This plate closes a detector port of a cold telescope and carries the detector unit beneath it. Datum: port centre, and the plate's inner face (outward positive).

- Port 204 x 92 mm in aluminium; M4 threads at (±112, ±40), 4 mm dowels at (±112, -22). A 1.5 mm shim, ground to set the focus, lies between port and plate.
- Insulating support on the inner face: M4 at (±82, ±16), with a 152 x 75 mm opening to centre it by.
- Circuit board 8.5 mm below the inner face, M2.5 at (±64, ±24).
- Three connectors on the board, 41 mm apart along y = 16, bodies 36.5 x 9 mm. Their flange faces are at +0.5 and their shells are 26.7 x 7.5 mm. Two 2-56 jackposts, 30.86 mm apart, hold each to the plate.
- The harness housing, 124 x 14 x 12 mm, starts at +5.5.
- A ground cover with 10 mm of room inside sits on the outer face: M4 at (±114, 0) and (0, -44), 4 mm pin at (-32, -44). Removed for flight; no light may then enter its holes.
- 12 mm cold finger at (79, 0), not touching. A black cloth boot, 24 mm across, is drawn over it and glued to the outer face, to shut the gap against light.
- 15 g; two a year.

The harness housing tops out at 5.5 + 12 = 17.5 mm, and the ground cover gives 10 mm above the outer face. The plate must therefore be at least 7.5 mm thick; 8 mm leaves 0.5 mm. It is milled from aluminium, 244 x 104 mm, to shrink with the port.

The harness housing sinks into a well of 128 x 18 mm, 5.9 mm deep. A shallow recess inside takes the connector bodies, and a 1.6 mm web between the two holds them, with a cut-out for each shell.

A raised land 2.5 mm high, 0.1 mm smaller a side than the support's opening, centres the support. Four 6 mm posts reach down to the board.

The ground cover's screw threads are blind, 5.4 mm deep, and its pin stays pressed into the plate, so no light gets in when the cover is off. The cold finger passes through a 15 mm hole with 1.5 mm all round. That gap is open to light until the cloth boot is on; the boot has 4.5 mm of plate round the hole to be glued to. The dowel holes are a slip fit, so the unit can be lifted off and put back in place.

CAD program (build123d, mm):

```python
"""Plane base. Here z is outward from the detectors' focus, so the plate's inner face, the brief's datum, is at z = 43.5.
The sockets hang under a well, which leaves their plugs room under the ground cover (RED_COVER). That cover's screw holes are blind,
and its pin stays in its hole, which runs right through, so none is open in flight."""

import math
from collections import namedtuple
from build123d import *

BOND = 0.1
TILT, HOUSING_AT = 8, (-30, 0, 490)
DICHROIC_AT = (-312, 597)
BACK_FOCUS = 124
RAY_LEAN, DECK_TILT, FOCUS_TILT = 12, 11, 20
GLASS_SHIFT = [(2, 3.95), (0, 0.45)]  # y and z shifts of the two detector units' frames
DETECTOR_PITCH = 41
TRUSS = (192, 80)
TRUSS_WALL = 2.5
TRUSS_SPIGOT = 2.5
TRUSS_LUG_T, TRUSS_LUG_X, TRUSS_SCREWS_AT = 4, 76, (82, 16)
PORT_Z = 42
BASE = (244, 104)
BASE_T = 8
BASE_SCREWS_AT = (112, 40)
FOCUS_SHIM_T, BASE_DOWELS_AT = 1.5, (112, -22)
BOARD_T = 1.6
BOARD_SCREWS_AT = (64, 24)
SOCKET_BODY, SOCKET_SHELL, SOCKET_SCREW_PITCH = (36.45, 8.92, 9), (26.7, 7.52, 5), 30.86  # MIL-DTL-83513, 51 ways, upright on a board
SOCKET_Y, SOCKET_WALL, SOCKET_RECESS, SOCKET_CUT_OUT, SOCKET_WELL = 16, 1.6, (122, 12), (26.9, 8), (128, 18)
MICRO_PLUG_H = 5.9
WIRE_ROOM, BACKSHELL_LID, BACKSHELL_GAP = 5.1, 1, 0.5  # over the plugs, and under the red cover
BACKSHELL = (124, 14, MICRO_PLUG_H + WIRE_ROOM + BACKSHELL_LID)
FINGER_D = 12
FINGER_X = 79
RED_COVER, RED_COVER_WALL, RED_LUG_X, RED_LUG_Y, RED_LUG_T = (208, 72, 12), 2, 114, -44, 6
COVER_PIN_AT = (-32, -44)
NO_0, NO_2 = 1.524, 2.184  # the connectors' inch threads, 0-80 UNF and 2-56 UNC, with heads to ASME B18.3
HEAD = {NO_0: (2.44, 1.27), NO_2: (3.56, 1.98), 2: (3.8, 1.5), 2.5: (4.5, 2), 3: (5.5, 2.5), 4: (7, 3), 5: (8.5, 4), 6: (10, 5), 8: (13, 6), 10: (16, 8)}
CLEARANCE = {NO_0: 1.7, NO_2: 2.4, 2: 2.4, 2.5: 2.9, 3: 3.4, 4: 4.5, 5: 5.5, 6: 6.6, 8: 9, 10: 11}
PITCH = {NO_0: 25.4 / 80, NO_2: 25.4 / 56, 2: 0.4, 2.5: 0.45, 3: 0.5, 4: 0.7, 5: 0.8, 6: 1, 8: 1.25, 10: 1.5}
TIGHT = -0.02
SLIP = 0.03
SIDES = (-1, 1)
Screws = namedtuple("Screws", "d length grip places")  # each place: under the head, z out of the work
Dowels = namedtuple("Dowels", "d length places")  # each place: mid-length, z toward the slip fit


def sin(degrees):
    return math.sin(math.radians(degrees))


def cos(degrees):
    return math.cos(math.radians(degrees))


def step(point, angle, length):
    return (point[0] + length * cos(angle), point[1] + length * sin(angle))


def grown(outline, by):
    return tuple(size + by for size in outline)


def corners(x, y):
    return [(i * x, j * y) for i in SIDES for j in SIDES]


def within(frame, place):
    return frame.inverse() * place


def z_of(place):
    return Plane(place).z_dir


TELESCOPE = Location(HOUSING_AT, (0, TILT, 0))
LOWER_TILT = FOCUS_TILT + 2 * DECK_TILT
LOWER_FOCUS = step(DICHROIC_AT, -90 - RAY_LEAN - 2 * DECK_TILT, BACK_FOCUS)
FOCAL_PLANES = [TELESCOPE * Location((0, *step(DICHROIC_AT, 90 + RAY_LEAN, BACK_FOCUS)), (FOCUS_TILT, 0, 0)) * Pos(0, *GLASS_SHIFT[0]),
                TELESCOPE * Location((0, *LOWER_FOCUS), (180 - LOWER_TILT, 0, 0)) * Rot(0, 0, 180) * Pos(0, *GLASS_SHIFT[1])]
ROW = [Pos(k * DETECTOR_PITCH, 0) for k in (-1, 0, 1)]
BASE_Z = PORT_Z + FOCUS_SHIM_T
COVER_SEAT = BASE_Z + BASE_T
MATED_Z = COVER_SEAT + RED_COVER[2] - RED_COVER_WALL - BACKSHELL_GAP - BACKSHELL[2]
SOCKET_Z = MATED_Z - SOCKET_SHELL[2]
BOARD_Z = SOCKET_Z - SOCKET_BODY[2]


def each_plane(points, z, turn=0):
    return [plane * Location((x, y, z), (turn, 0, 0)) for plane in FOCAL_PLANES for x, y in points]


def first_half(screws):
    return screws._replace(places=screws.places[:len(screws.places) // 2])


def mirrored(points):
    return [(s * x, y) for s in SIDES for x, y in points]


PLANE_DOWEL_PROUD = 1.5
PLANE_DOWELS = Dowels(4, 16, each_plane(mirrored([BASE_DOWELS_AT]), PORT_Z + PLANE_DOWEL_PROUD))
TRUSS_SCREWS = Screws(4, 10, TRUSS_LUG_T, each_plane(corners(*TRUSS_SCREWS_AT), BASE_Z - TRUSS_LUG_T, 180))
BOARD_SCREWS = Screws(2.5, 8, BOARD_T, each_plane(corners(*BOARD_SCREWS_AT), BOARD_Z - BOARD_T, 180))
JACKPOSTS_AT = [(k * DETECTOR_PITCH + s * SOCKET_SCREW_PITCH / 2, SOCKET_Y) for k in (-1, 0, 1) for s in SIDES]
SOCKET_SCREWS = Screws(NO_2, 4.76, SOCKET_WALL, each_plane(JACKPOSTS_AT, SOCKET_Z + SOCKET_WALL))
PORT_SCREWS = Screws(4, 16, BASE_T + FOCUS_SHIM_T, each_plane(corners(*BASE_SCREWS_AT), COVER_SEAT))
RED_SCREWS = Screws(4, 10, RED_LUG_T, each_plane([(-RED_LUG_X, 0), (RED_LUG_X, 0), (0, RED_LUG_Y)], COVER_SEAT + RED_LUG_T))
COVER_PINS = Dowels(4, 12, each_plane([COVER_PIN_AT], COVER_SEAT))


def sink(frame, places, d, start, depth):
    """Holes in the piece being built, from `start` to `start` + `depth` under those places that come near it."""
    box = BuildPart._get_context().part.bounding_box()
    middles = [within(frame, p) * Pos(Z=-start - depth / 2) for p in places]
    near = [m for m in middles if all(low - d - depth / 2 < v < high + d + depth / 2 for v, low, high in zip(m.position, box.min, box.max))]
    with Locations(*near):
        Cylinder(d / 2, depth, mode=Mode.SUBTRACT)


def clear(frame, screws, counterbore=0):
    """Clearance holes for screws, with counterbores of that height over the heads' seats."""
    sink(frame, screws.places, CLEARANCE[screws.d], 0, screws.grip)
    if counterbore:
        sink(frame, screws.places, math.ceil(HEAD[screws.d][0] + 1), -counterbore, counterbore)


def tap(frame, screws, through=0):
    """Tapped holes that end two pitches past the screws' tips, or run through a wall of that thickness."""
    sink(frame, screws.places, screws.d, screws.grip, through or screws.length - screws.grip + 2 * PITCH[screws.d])


def ream(frame, dowels, fit, parting=0):
    """Dowel holes: tight below the parting, which lies that far above the dowels' middle, and free above it."""
    if fit == TIGHT:
        sink(frame, dowels.places, dowels.d + TIGHT, -parting, dowels.length / 2 + parting + (2 if dowels.d > 3 else 0.5))
    else:
        sink(frame, dowels.places, dowels.d + SLIP, -dowels.length / 2 - 1, dowels.length / 2 + 1 - parting)


def oblong(outline):
    with BuildSketch() as sketch:
        RectangleRounded(2 * outline[0], 2 * outline[1], outline[2])
    return sketch.sketch


def discs(points, d):
    with BuildSketch() as sketch:
        with Locations(*points):
            Circle(d / 2)
    return sketch.sketch


def layer(sketch, z0, z1, mode=Mode.ADD, frame=Location()):
    """Extrudes a sketch between two heights in the piece being built."""
    extrude(frame * Pos(Z=z0) * sketch, z1 - z0, dir=z_of(frame), mode=mode)


PLANE = FOCAL_PLANES[0]


def plate_outline(size, radius, by=0):
    return oblong(grown((size[0] / 2, size[1] / 2, radius), by))


def between_lugs(by=0):
    return plate_outline((2 * TRUSS_LUG_X, TRUSS[1] - 2 * TRUSS_WALL), 5.5, by)


with BuildPart() as base:
    layer(plate_outline(BASE, 6), BASE_Z, COVER_SEAT)
    layer(between_lugs(-BOND), BASE_Z - TRUSS_SPIGOT, BASE_Z)
    layer(discs(corners(*BOARD_SCREWS_AT), 6), BOARD_Z, BASE_Z)
    layer(plate_outline(SOCKET_RECESS, 3.2), BASE_Z - TRUSS_SPIGOT, SOCKET_Z, Mode.SUBTRACT, Pos(0, SOCKET_Y))
    layer(plate_outline(SOCKET_WELL, 3.2), SOCKET_Z + SOCKET_WALL, COVER_SEAT, Mode.SUBTRACT, Pos(0, SOCKET_Y))
    for place in ROW:
        layer(plate_outline(SOCKET_CUT_OUT, 2.2), 0, COVER_SEAT, Mode.SUBTRACT, place * Pos(0, SOCKET_Y))
    layer(discs([(FINGER_X, 0)], FINGER_D + 3), 0, COVER_SEAT, Mode.SUBTRACT)
    for screws in (PORT_SCREWS, SOCKET_SCREWS):
        clear(PLANE, first_half(screws))
    for screws in (RED_SCREWS, BOARD_SCREWS):
        tap(PLANE, first_half(screws))
    tap(PLANE, first_half(TRUSS_SCREWS), through=BASE_T)
    ream(PLANE, first_half(PLANE_DOWELS), SLIP, -PLANE_DOWEL_PROUD)
    ream(PLANE, first_half(COVER_PINS), TIGHT)

result = base.part
```
